In a servo motor's stator, each wound slot is open toward the rotor. Something must close it, so that no wire slips out or touches the tooth tips.

- Slot, from the shaft axis: it begins at radius 13.9, where it is 4.1 wide inside the tooth tips, with a 1.8 opening to the bore. Its flanks spread by 15° each and are straight up to radius 16.35.
- The flanks already carry insulation 0.25 thick, down to the tooth tips and 44 long; the iron is 40 long.
- Overlap with that insulation: at least 1.5 on both sides, over the full length.
- The part goes in lengthwise with the coil, and is then soaked in resin.
- 420 V to the iron; the winding is switched off at 120 °C.
- It should take as little of the winding's room as possible.
- 7,200 a year.

A flat strip would close the opening but leave a bare path at each edge. So this is a folded cap: its back lies on the tooth tips, and its two legs run up inside the slot's insulation by about 2 mm, to where the straight flanks end.

It is cut from 0.25 mm PET on a steel-rule die and folded hot. PET bears 130 °C, above the 120 °C at which the motor is switched off, and so thin a sheet costs the winding little room.

Each fold turns 75°, not 90°, so the legs lean out by 15° and lie flat along the flanks. The inside radius is 0.3. The back is 3.6 across its corners, which fits between the two linings.

At 44 long it matches the insulation and stands 2 mm out of the iron at both ends, where the wires bend away.

The part in CadQuery (millimetres):

```python
"""Slot wedge. A folded cap along X. Its back lies on the tooth tips, and its legs inside those of the liner, the slot's insulation.

Z = 0 is the face of the tooth tips, 13.9 from the shaft axis, and Z points away from that axis.
"""

import math
import cadquery as cq

SLOTS = 12
TOOTH_W = 3.2
SLOT_PITCH = 360 / SLOTS
SLOT_MOUTH = 13.9
SLOT_FLOOR = 19.9
FLANK = math.radians(SLOT_PITCH / 2)
SLOT_CENTRE = (SLOT_FLOOR + TOOTH_W / 2) / (1 + math.sin(FLANK))
SLOT_R = SLOT_FLOOR - SLOT_CENTRE
LINER_T, LINER_L = 0.25, 44
WEDGE_R = 0.3  # inside its two folds; the wedge is a cap whose legs lap the liner's by 2


def slot_side(radius, inset=0):
    """Half the slot's width at that distance from the axis, beside a parallel tooth."""
    return radius * math.tan(FLANK) - (TOOTH_W / 2 + inset) / math.cos(FLANK)


def waist(inset=0):
    """Where a slot's straight flank meets its round floor."""
    return SLOT_CENTRE - (SLOT_R - inset) * math.sin(FLANK), (SLOT_R - inset) * math.cos(FLANK)


WEDGE_FOLD = 90 - SLOT_PITCH / 2
WEDGE_SETBACK = (WEDGE_R + LINER_T) * math.tan(math.radians(WEDGE_FOLD / 2))
WEDGE_BACK = 2 * (slot_side(SLOT_MOUTH, LINER_T) - WEDGE_SETBACK)
WEDGE_LEG = (waist(LINER_T)[0] - SLOT_MOUTH) / math.cos(FLANK) - WEDGE_SETBACK  # up to the waist

fold_r = WEDGE_R + LINER_T
fold_end = (WEDGE_BACK / 2 + fold_r * math.cos(FLANK), fold_r * (1 - math.sin(FLANK)))
leg_y, leg_z = WEDGE_LEG * math.sin(FLANK), WEDGE_LEG * math.cos(FLANK)

wedge = (
    cq.Workplane("YZ")
    .hLineTo(WEDGE_BACK / 2)
    .tangentArcPoint(fold_end, relative=False)
    .line(leg_y, leg_z)
    .line(-LINER_T * math.cos(FLANK), LINER_T * math.sin(FLANK))
    .line(-leg_y, -leg_z)
    .tangentArcPoint((WEDGE_BACK / 2, LINER_T), relative=False)
    .hLineTo(0)
    .mirrorY()
    .extrude(LINER_L / 2, both=True)
)

result = wedge
```
